- Job: cover three core openings in the flat outer face of a robot's upper arm, and give the cable holders a flat seat.
- Datum: the centre of the face, y along the arm.
- Openings: 62 wide and 84 long with 20 mm corners, centred at y = −137, 2 and 139.
- Threads in the face: M5 at x = ±43, at y = −195, −67, 71 and 195, and one more at (43, 105).
- The screws at y = −67 and 71 also hold cable saddles on top of the cover. The one at (43, 105) holds a cable clip.
- The flat face is at least 112 mm wide, and free for 460 mm of its length.
- Load: the pull of a 20 mm harness, and hands. Spatter and grinding dust fall on it.
- 300 a year.

Nothing here needs a third dimension, so this is a laser-cut blank of 5052 sheet, 2 mm thick and painted. The saddles and the clip pull directly on screws in the casting; the sheet is only clamped beneath them.

At 104 × 420 mm it overlaps the openings by 21 mm at the sides and about 30 mm at the ends, and stays 4 mm inside the narrowest part of the face. Corners of 12 mm leave nothing sharp to catch a sleeve.

All nine holes are 5.5 mm, plain clearance for M5, which takes up the scatter between a cut sheet and drilled threads. Their centres lie 9 mm from the long edges. Those edges are broken on a brush deburring machine before painting, because a hand meets them whenever the harness is changed.

CAD program (FreeCAD, mm):

```python
"""Arm cover."""

import FreeCAD as App
import Part
from FreeCAD import Vector

CLEAR = {3: 3.4, 4: 4.5, 5: 5.5, 6: 6.6, 8: 9, 10: 11, 12: 13, 16: 18}

ARM_CELLS = (118, 258, 396, 532)
ARM_COVER, ARM_COVER_T, ARM_SCREW_SPAN = (104, 420), 2, 86
ARM_MID = (ARM_CELLS[0] + ARM_CELLS[-1]) / 2
ARM_SCREW_ROWS = [ARM_CELLS[0] + 12 - ARM_MID, ARM_CELLS[1] - ARM_MID, ARM_CELLS[2] - ARM_MID, ARM_CELLS[3] - 12 - ARM_MID]
ARM_SCREWS = [(s * ARM_SCREW_SPAN / 2, v) for v in ARM_SCREW_ROWS for s in (1, -1)]
ARM_CLIP_SCREWS = [(72, 70 - ARM_MID), (ARM_SCREW_SPAN / 2, 430 - ARM_MID)]

width, length = ARM_COVER
cover = Part.makeBox(width, length, ARM_COVER_T, Vector(-width / 2, -length / 2, 0))
corners = [e for e in cover.Edges if e.BoundBox.ZLength > ARM_COVER_T / 2]
cover = cover.makeFillet(12, corners)

holes = [
    Part.makeCylinder(CLEAR[5] / 2, ARM_COVER_T + 2, Vector(x, y, -1))
    for x, y in ARM_SCREWS + [ARM_CLIP_SCREWS[1]]
]
cover = cover.cut(holes)

result = cover
Part.show(result)
```
